An undriven slide in a positioning stage needs an end stop at each side, for the day the controller sends it too far.

Measure from the slide's pivot axis at mid-travel and from the top of the base plate. The upper slide's flat side lies 17 mm from the axis, is 34 mm wide, and spans heights 23 to 34.9 mm. It must be stopped after 8.5 mm. Its pivot bearing is centred at height 32.5 mm, and the blow should pass at that level so that nothing tips. Below it, a carriage travels along; its end face lies 17.5 mm from the axis, reaches up to 22 mm, and must not touch. The table's underside is at 37 mm. Behind one of the two stops stands a motor, its side 38 mm from the axis.

Two M3 screws come up through the base, 30.5 mm from the axis and 7.5 mm apart, entering 5.3 mm. The worst push is 565 N. Order quantity: 600 a year.

The blow belongs at bearing height, so the block is a 35 mm post with a contact pad over its top 5 mm, centred at 32.5 mm. The pad's face stands 25.5 mm from the pivot axis: 17 plus the 8.5 mm stroke. Below the pad, the post steps back 1.5 mm. The carriage, then at 26 mm, passes with 1 mm to spare. The block is 11.5 mm deep, so its back lies at 37 mm and clears the motor by 1 mm.

A tall post on a small foot must be checked for bending. The foot is 14 × 10 mm, about 225 mm³ after its two threaded holes, so 565 × 32.5 / 225 = 82 MPa. That suits 6061-T6, milled and anodised.

The screws sit 6.5 mm from the heel about which the block would tip. Each then takes 565 × 32.5 / 6.5 / 2 = 1,410 N, within an M3's reach. Their threads are 6.1 mm deep.

Pad, outline and step are all cut in one set-up with the block on its back.

The part in OpenSCAD (millimetres):

```openscad
// Limit block. Its zero is on the base, under the pad that the idler meets; the carriage passes below the pad.

$fn = 96;
eps = 0.01;

PITCH = 0.5;  // M3
BASE_T = 8;
RAIL_H = 6;
UPPER_Z = 30.5;
UPPER_SEAT_Z = UPPER_Z + RAIL_H;
UPPER_T = 6.4;
UPPER_TOP_Z = UPPER_SEAT_Z + UPPER_T;
PIVOT_H = 5;
PROUD = 0.1;  // an outer ring stands out of its seat, so that its clamp bears on it
PIVOT_SEAT = PIVOT_H - PROUD;
PIVOT_Z = UPPER_TOP_Z - PIVOT_SEAT;
PIVOT_TOP_Z = PIVOT_Z + PIVOT_H;
LIMIT_W = 14;
LIMIT_L = 11.5;
LIMIT_H = PIVOT_TOP_Z - BASE_T;
LIMIT_PAD = 1.5;
LIMIT_PAD_H = PIVOT_H;
LIMIT_SCREW = 5;
LIMIT_PITCH = 7.5;

// A flat-bottomed hole down from the origin.
module bore(d, depth) {
    translate([0, 0, -depth])
        cylinder(d = d, h = depth + eps);
}

function drill_depth(pitch, thread) = thread + 2 * pitch;

// A blind hole with its drill point.
module drilled(d, depth) {
    rotate_extrude()
        polygon([
            [0, eps],
            [0, -depth - d / 2 * tan(20)],
            [d / 2, -depth],
            [d / 2, eps]
        ]);
}

module blind_thread(size, pitch, thread) {
    bore(size, thread);
    drilled(size - pitch, drill_depth(pitch, thread));
}

module from_below(points) {
    for (p = points)
        translate([p[0], p[1], 0])
            rotate([180, 0, 0])
                children();
}

LIMIT_HOLES = [for (side = [-1, 1]) [side * LIMIT_PITCH / 2, LIMIT_SCREW]];
FOOT_THREAD = 6.1;

module limit() {
    difference() {
        translate([-LIMIT_W / 2, 0, 0])
            cube([LIMIT_W, LIMIT_L, LIMIT_H]);
        translate([-LIMIT_W / 2 - eps, -eps, -eps])
            cube([LIMIT_W + 2 * eps, LIMIT_PAD + eps, LIMIT_H - LIMIT_PAD_H + eps]);
        from_below(LIMIT_HOLES)
            blind_thread(3, PITCH, FOOT_THREAD);
    }
}

limit();
```
